One of three fingers, 120° apart, of a toy claw that lifts balls of 40 to 60 mm and up to 50 g from a table.

- Datum: the 2 mm pivot pin, level, 45.5 mm from the claw's axis. A lug lies beside the finger on one side.
- Drive pin: 2 mm, 34 mm from the pivot, on its outer side. There the finger runs between two links 2.4 mm apart.
- The line between the pins swings from 39° below level, where the three fingertips must meet on the axis, to 39° above, where they must stand on a circle of 200 mm or more.
- The cage ends 22 mm below the pivot; the ball must fit under it.
- Load at the tip: 0.4 N outward and 0.2 N down with a ball; up to 12 N if this finger alone jams while opening.
- Bare hands and water touch it. 150,000 a year.

The arm and the hook move as one, so they are one flat piece: a bell crank, laser-cut from 2 mm plywood, which leaves 0.2 mm to each link.

The tip lies 102 mm from the pivot. With the arm 39° down it reaches the axis, and with the arm 39° up the tips stand on a 250 mm circle. The hook curves outward first and then back under, which leaves room for a 60 mm ball below the cage.

The arm is 13 mm wide, with 2.2 mm pin holes and round ends. From the elbow the edges run straight and then in tangent arcs. The hook is nearly 17 mm wide at its bend and tapers to 1.4 mm at the tip, to get under a ball. The jammed load gives 12 × 100 = 1,200 N mm at the elbow, or 21 MPa, to be tested. Seven teeth on the inner edge help hold the ball.

The part in build123d (millimetres):

```python
"""Finger. A bell crank with a toothed hook. The pivot pin, C, is at the origin, and the drive pin, B, along +x; with the arm level, +y is up."""

import math
from build123d import *

SHEET = 2
PIVOT_HOLE = 2.2
ARM_L, ARM_W = 34, 13  # C to B
ELBOW_BEND = 33.5
BACK_RUN, BACK_ARCS = 39, [(35.5, 41), (48.5, 70), (61, 42)]
BELLY_RUN, BELLY_ARCS = 27, [(34, 41), (43.5, 66)]
TEETH = [((51.5, -84.5), (50, -89)), ((46.5, -87), (44, -92)), ((41, -90), (38, -94.5)), ((36, -92.5), (33.5, -96)),
         ((31.5, -94), (30, -97)), ((28, -95), (26.5, -97.5)), ((24.5, -96), (23, -98.5))]  # crest and root of each

crook = Vector(ARM_L - ARM_W / 2 * math.tan(math.radians(ELBOW_BEND / 2)), -ARM_W / 2)
with BuildPart() as finger:
    with BuildSketch():
        with BuildLine():
            root = CenterArc((0, 0), ARM_W / 2, 90, 180)
            knuckle = CenterArc((ARM_L, 0), ARM_W / 2, 90 - ELBOW_BEND, ELBOW_BEND)
            Line(root @ 0, knuckle @ 1)
            Line(root @ 1, crook)
            back = PolarLine(knuckle @ 0, BACK_RUN, -ELBOW_BEND)
            for radius, turn in BACK_ARCS:
                back = JernArc(back @ 1, back % 1, radius, -turn)
            belly = PolarLine(crook, BELLY_RUN, -ELBOW_BEND)
            for radius, turn in BELLY_ARCS:
                belly = JernArc(belly @ 1, belly % 1, radius, -turn)
            Polyline(belly @ 1, *[corner for tooth in TEETH for corner in tooth], back @ 1)
        make_face()
        with Locations((0, 0), (ARM_L, 0)):
            Circle(PIVOT_HOLE / 2, mode=Mode.SUBTRACT)
    extrude(amount=SHEET, dir=(0, 0, 1))

result = finger.part
```
